Inside the hollow rail of a roller table, a spacer must carry the end of a fixed roller shaft out to the rail's 1.5 mm steel outer wall. Taking the shaft's end face as datum, the wall's inner face lies 18 mm away and has a 14 mm hole on the shaft's axis; the shaft's end is 17 mm across with a 0.3 mm chamfer, and an M8 screw under a 24 mm washer outside the wall clamps everything with about 15 kN. The joint at the shaft carries 1,226 N and 23 Nm, the shaft is lowered in sideways between two such spacers with almost no play, and 8,000 a year are needed for welded, coated frames.

Clamping only works if the force runs through solid metal, so this is a plain turned piece of weldable S235 bar, 20 mm across and 19.2 mm long, 18 mm of it between shaft and wall, finished in one chucking.

The 20 mm body leaves a 3 mm shoulder round the 14 mm hole to bear on the wall. A 13.8 mm spigot centres it there for welding. The spigot is 1.2 mm long in a 1.5 mm wall, so the washer presses on the wall and not on the spigot.

The bore is 8.5 mm, clearance for M8. On the shaft's face the contact runs from 9.1 to 16.4 mm across, where 15 kN gives about 100 MPa. That joint opens at about 40 Nm, against the 23 Nm it carries. A 0.3 mm chamfer at this end helps the shaft slide in.

CAD program (FreeCAD, mm):

```python
"""Boss. A roller's screw clamps the rail's wall, this boss and the shaft together; z = 0 bears on the shaft."""

import FreeCAD as App
import Part
from FreeCAD import Vector

WALL = 1.5  # of the rail
BED_W = 410
BOSS_D, BOSS_BORE, BOSS_CHAMFER = 20, 8.5, 0.3  # inside the rail, between its outer wall and a shaft's end
BOSS_HOLE, SPIGOT_PLAY, SPIGOT_L = 14, 0.2, 1.2  # the boss's spigot ends inside the wall, under the wide washer
ROLLER_L = 360
SHAFT_L = ROLLER_L + 11
BOSS_L = (BED_W - SHAFT_L) / 2 - WALL

body = Part.makeCylinder(BOSS_D / 2, BOSS_L)
spigot = Part.makeCylinder((BOSS_HOLE - SPIGOT_PLAY) / 2, SPIGOT_L, Vector(0, 0, BOSS_L))
bore = Part.makeCylinder(BOSS_BORE / 2, BOSS_L + SPIGOT_L)
boss = body.fuse(spigot).cut(bore)
boss = boss.makeChamfer(BOSS_CHAMFER, [e for e in boss.Edges if e.BoundBox.ZMax < 0.01])

result = boss
Part.show(result)
```
